We need the left half of a toy's gear case, 100,000 a year; the right half holds the motor and closes on the middle plane. Positions: x, z from shoulder axis and floor; depths run left from the middle.

- Crank (27, 74): 6 mm hub, its disc 15.6 deep. A forced leg loads this bearing with 205 N.
- Clutch shaft (37.7, 72.1), turning: 2 mm, ends 8.8 deep; wheel 5.7 deep.
- Fixed 2 mm shafts: (35.5, 81.9) ends 12.5 deep, (45.5, 82.4) and (49.1, 73.0) end 15 deep; their gears reach 8.2, 10.7 and 13.2.
- Motor (59.0, 73.7): front face 6.5 deep, 6 mm nose, pinion beyond, 6.3 mm over its tips and pressed on before the motor goes in.
- Tray below: 3 mm dowels at x 22 and 45, depth 0; screw at x 46.5, 18.9 deep, z 62.3.
- Body shell: 3.16 mm socket at (54.8, 87.8), from 15.4 deep.
- A lever, bored 6.3 mm, must hang at (54, 69) from 21.3 deep during assembly.
- Right half: two 2 mm screws at (24.3, 86.1) and (70.8, 72), which reach 6.5 deep.
- Wires run between the case and a fence on the tray (x 25.5 to 36.5, 17.25 deep, top at z 63.9) and must stay off the crank.

Everything that turns must line up with the other half, so all seats stand in one ABS moulding: a tub 15.3 mm deep with 1.3 mm walls.

Each gear shaft ends in a blind seat whose boss stops 0.15 mm short of its gear, so it also locates the gear sideways. The clutch shaft turns, so its bore has 0.1 mm of play. The crank's bearing is thickened to 3.2 mm; 205 N on 6 × 3.2 mm is 11 MPa.

The motor's face rests on a boss with a 6.2 mm hole for its nose. Beyond that a 7 mm room for the pinion opens outward, so the mould can core it. The 6.3 mm pinion is 0.1 mm too big for a plain 6.2 mm hole. Three of its ten teeth pass where the hole is open toward the gear at (49.1, 73.0). For the others the hole has seven notches 36° apart, 0.5 mm wide and 6.6 mm across, which let the teeth through and leave the nose its fit.

Half-holes in the floor drop over the tray's dowels. The foot's screw slot is open-ended, and a 2.9 mm peg enters the body shell. The lever hangs on three thin flutes instead of a solid lump. A ledge 1.2 mm above the tray's fence keeps the wires off the crank. Two pilot bosses take screws from the right half. Outside the tub's wall they narrow from 4.4 mm at the middle plane to 4.0 mm at the outer end; if they widened outward there, they would lock in the outer mould half by 0.18 mm a side. The front one stands partly in the tub, and that side widens outward from 4.0 to 4.4 mm, to leave the core. The peg's boss is split in the same way. Outside it narrows outward from 5.0 mm; where it stands 0.3 mm into the tub it widens from 4.7 mm at the middle plane to 5.0 mm at the floor, as narrowing there too would lock it on the core by 0.17 mm.

CAD program (CadQuery, mm):

```python
"""Gear case left."""

import math
from itertools import accumulate
import cadquery as cq


def sin(degrees):
    return math.sin(math.radians(degrees))


def cos(degrees):
    return math.cos(math.radians(degrees))


Y = cq.Vector(0, 1, 0)
Z = cq.Vector(0, 0, 1)
DRAFT = 0.7
PLAY = 0.2
LEAD = 0.4
SCREW_D = 2
WELL_FLOOR, BOSS_WALL, THROUGH = 1.5, 1.2, 45
AXIS_Z = 69
HIP_X = 54
SPIGOT_END = 34.5
JOURNAL_END = SPIGOT_END + PLAY
MODULE = 0.5
SHAFT_D = 2
SHAFT_FROM = -15
PINION_TEETH, GEAR_TEETH, CLUTCH_TEETH, OUTPUT_TEETH = 10, 30, 12, 32
SEAT_D = 3.9
CRANK_AT = cq.Vector(27, 0, 74)
CRANK_HUB_D = 6
TRAIN = ((OUTPUT_TEETH, CLUTCH_TEETH, -10), *((GEAR_TEETH, PINION_TEETH, way) for way in (103, 3, -69, 4)))  # wheel, pinion, heading; 216 to 1
CLOSER = {OUTPUT_TEETH: PLAY / 2, GEAR_TEETH: 0}  # the load pushes the crankshaft away by its play, so its mesh is set closer
SHAFTS = list(accumulate((cq.Vector(cos(way), 0, sin(way)) * (MODULE * (wheel + pinion) / 2 - CLOSER[wheel]) for wheel, pinion, way in TRAIN), initial=CRANK_AT))
_, CLUTCH_AT, THIRD_AT, SECOND_AT, FIRST_AT, MOTOR_AT = SHAFTS
FIRST_Y = -13.2
STAGE_STEP = 2.5
MOTOR_FACE_Y = -6.5
SECOND_Y, THIRD_Y, CLUTCH_Y = (FIRST_Y + k * STAGE_STEP for k in (1, 2, 3))
GEARS = ((FIRST_AT, FIRST_Y, SHAFT_FROM), (SECOND_AT, SECOND_Y, SHAFT_FROM), (THIRD_AT, THIRD_Y, SHAFT_FROM + STAGE_STEP))  # axis, where the gear and its axle start
CLUTCH_SHAFT_FROM = -8.8
CASE_Y, CASE_WALL = 15.3, 1.3
CASE_OUTLINE = ((16.6, 62), (68.3, 62), (68.3, 85.4), (56, 85.4), (50, 92), (31.5, 92), (16.6, 79.5))  # x, z
CASE_SCREWS, CASE_PEG, PEG_D = ((24.3, 86.1), (70.8, 72)), (54.8, 87.8), 3  # the front screw's boss stands clear of the output gear's teeth
CASE_DOWELS = (22, 45)
FOOT_X = 46.5
FOOT_Y = 18.9
FOOT_Z = 62.3
FOOT_WIDTH = 5.4
CRANK_DISC = (15.6, 17.8)
REAR_LEVER_Y = 21.3
LEVER_BORE_D, LEVER_FLOOR, STUB_LONG, FLUTE = 6, JOURNAL_END - 1.6, 5, 1.1  # each lever is threaded on a fluted stub, which holds it until the torso is shut
DUCT_X = (25.5, 36.5)
DUCT_Y = (17.25, 18.3)
DUCT_ROOF = (65.1, 66.1)


def rod(at, way, length, d, draft=0.0):
    """A round boss or hole from at along way; with draft it widens as it goes."""
    if draft:
        return cq.Workplane(obj=cq.Solid.makeCone(d / 2, d / 2 + length * math.tan(math.radians(draft)), length, at, way))
    return cq.Workplane(obj=cq.Solid.makeCylinder(d / 2, length, at, way))


def peg(tip, length, d, draft):
    """A rod from its chamfered tip, along Y."""
    return rod(tip, Y, length, d, draft).faces("<Y").edges().chamfer(LEAD)


def prism(plane, u0, u1, v0, v1, length, draft):
    """A rectangle of the plane, drawn out along its normal (against it if length is negative); it widens as it goes."""
    wider = 2 * abs(length) * math.tan(math.radians(draft))
    return (
        cq.Workplane(plane)
        .center((u0 + u1) / 2, (v0 + v1) / 2)
        .rect(u1 - u0, v1 - v0)
        .workplane(offset=length)
        .rect(u1 - u0 + wider, v1 - v0 + wider)
        .loft(ruled=True)
    )


def rib(u0, u1, v0, v1, tip, root):
    """A rib of that x, z outline from y = tip to y = root, where it is thicker."""
    return prism(cq.Plane((0, tip, 0), (1, 0, 0), (0, -1, 0)), u0, u1, v0, v1, tip - root, DRAFT)


def stub(x, face, root, headings, shoulder=1.2):
    """Flutes on a leg's axis from y = -root: a stub for the bore of the lever that starts at y = -face, and a shoulder under it."""
    long = face + STUB_LONG - root
    tip = cq.Vector(x, -(face + STUB_LONG), AXIS_Z)
    d = LEVER_BORE_D + 2 * (LEVER_FLOOR - face - STUB_LONG) * sin(DRAFT) - PLAY
    flutes = cq.Workplane("XY")
    for heading in headings:
        plane = cq.Plane(tip, (cos(heading), 0, sin(heading)), (0, -1, 0))
        flutes = flutes.add(prism(plane, -0.2, d, -FLUTE / 2, FLUTE / 2, -long, 0.5))
    envelope = peg(tip, long, d, DRAFT).union(rod(tip + Y * (STUB_LONG + 0.3), Y, long, d + 2 * shoulder, DRAFT))
    return flutes.combine().intersect(envelope)


# a tub from the middle out to one side
outline = cq.Wire.makePolygon([(x, 0, z) for x, z in CASE_OUTLINE], close=True)
outline = outline.fillet2D(2.5, outline.Vertices())
room = cq.Workplane("XZ").add(outline.offset2D(-CASE_WALL)).toPending().extrude(CASE_Y - CASE_WALL, taper=DRAFT)
part = cq.Workplane("XZ").add(outline).toPending().extrude(CASE_Y, taper=DRAFT).cut(room)

# the tub's room, out to the middle of its walls
within_case = cq.Workplane("XZ").polyline(CASE_OUTLINE).close().offset2D(-CASE_WALL * 0.75).extrude(CASE_Y - 0.2)

# axis, where the gear and its shaft start, and the shaft's play
seats = [(*gear, 0) for gear in GEARS]
seats.append((CLUTCH_AT, CLUTCH_Y, CLUTCH_SHAFT_FROM, 0.1))
for at, gear, shaft, play in seats:
    tip, end = gear - 0.15, shaft - 0.1
    part = part.union(rod(at + Y * tip, -Y, tip - min(end - 1, 0.5 - CASE_Y), SEAT_D, 0.5))
    part = part.cut(rod(at + Y * end, Y, tip - end + 1, SHAFT_D + play, 0 if play else 0.5))

part = part.union(rod(CRANK_AT - Y * (CASE_Y - 3.2), -Y, 3, CRANK_HUB_D + 2.8, DRAFT))
part = part.cut(rod(CRANK_AT - Y * CRANK_DISC[0], Y, 5, CRANK_HUB_D + PLAY, -0.5))
part = part.union(rib(*DUCT_X, *DUCT_ROOF, -DUCT_Y[0], 0.5 - CASE_Y))

x, z = CASE_PEG
part = (
    part
    .union(rod((x, 0, z), -Y, CASE_Y, PEG_D + 2, -DRAFT).cut(within_case))  # outside the tub it narrows outward
    .union(rod((x, 0, z), -Y, CASE_Y, PEG_D + 1.7, DRAFT).intersect(within_case))  # inside it widens, to leave the core
    .union(peg((x, -(CASE_Y + 3.5), z), 3.5, PEG_D - 0.08, DRAFT))
    .cut(rod((x, 0, z), -Y, CASE_Y - 1.5, 2.2, -DRAFT))
)

foot_slot = (
    cq.Workplane("XY", origin=(FOOT_X, -(FOOT_Y + 2), FOOT_Z))
    .slot2D(4 + SCREW_D + 0.3, SCREW_D + 0.3, 90)
    .extrude(WELL_FLOOR)
)
foot = (
    cq.Workplane("XY", origin=(FOOT_X, -(FOOT_Y + 2.1 + CASE_Y - 1) / 2, FOOT_Z))
    .rect(FOOT_WIDTH, FOOT_Y + 2.1 - CASE_Y + 1)
    .extrude(WELL_FLOOR)
    .cut(foot_slot)
)
part = part.union(foot)
for x in CASE_DOWELS:
    part = part.cut(rod((x, 0, CASE_OUTLINE[0][1] - 1), Z, CASE_WALL + 2, PEG_D + 0.1))

# the motor's nose
nose = rod(MOTOR_AT + Y * MOTOR_FACE_Y, -Y, CASE_Y + MOTOR_FACE_Y - 0.5, 9.6, DRAFT)
nose = nose.cut(rod(FIRST_AT, -Y, CASE_Y, MODULE * GEAR_TEETH + 1.6, -DRAFT))
part = part.union(nose).cut(rod(MOTOR_AT, -Y, THROUGH, 6.2))

# Notches round the nose's hole, which let the pinion's teeth through. They stand as the teeth do in mesh, 7 degrees from X.
# Three of the ten fall where the hole is open toward the first gear.
pinion_notches = (
    cq.Workplane("XZ", origin=(MOTOR_AT + Y * (MOTOR_FACE_Y + 1)).toTuple())
    .polarArray(3.05, 7, 360, PINION_TEETH)
    .rect(0.5, 0.5)
    .extrude(3)
)
pinion_room = rod(MOTOR_AT + Y * (MOTOR_FACE_Y - 1.8), -Y, 10, 7, DRAFT)
part = part.cut(pinion_notches).cut(pinion_room)

# three flutes, which straddle the end of the motor
toward_motor = math.degrees(math.atan2(MOTOR_AT.z - AXIS_Z, MOTOR_AT.x - HIP_X))
part = part.union(stub(HIP_X, REAR_LEVER_Y, CASE_Y - 0.5, [toward_motor + turn for turn in (60, 180, 300)]))

x, z = CASE_SCREWS[-1]
part = part.union(rib(x - 3.4, x - 1.3, z - 0.9, z + 0.9, 0.5 - CASE_Y, 0))
x, z = CASE_SCREWS[0]
pilot_boss = rod((x, 0, z), -Y, CASE_Y - 0.5, 0.8 * SCREW_D + 2 * BOSS_WALL, DRAFT)
part = part.union(pilot_boss.intersect(within_case))  # the front boss stands partly in the tub, where it widens outward
for x, z in CASE_SCREWS:
    boss = rod((x, 0, z), -Y, CASE_Y - 0.5, 0.8 * SCREW_D + 2 * BOSS_WALL + 0.4, -DRAFT)
    part = part.union(boss.cut(within_case))  # outside the tub they narrow outward
    part = part.cut(rod((x, 1, z), -Y, CASE_Y - 0.5, 0.8 * SCREW_D + 0.02, -0.55))

result = part
```
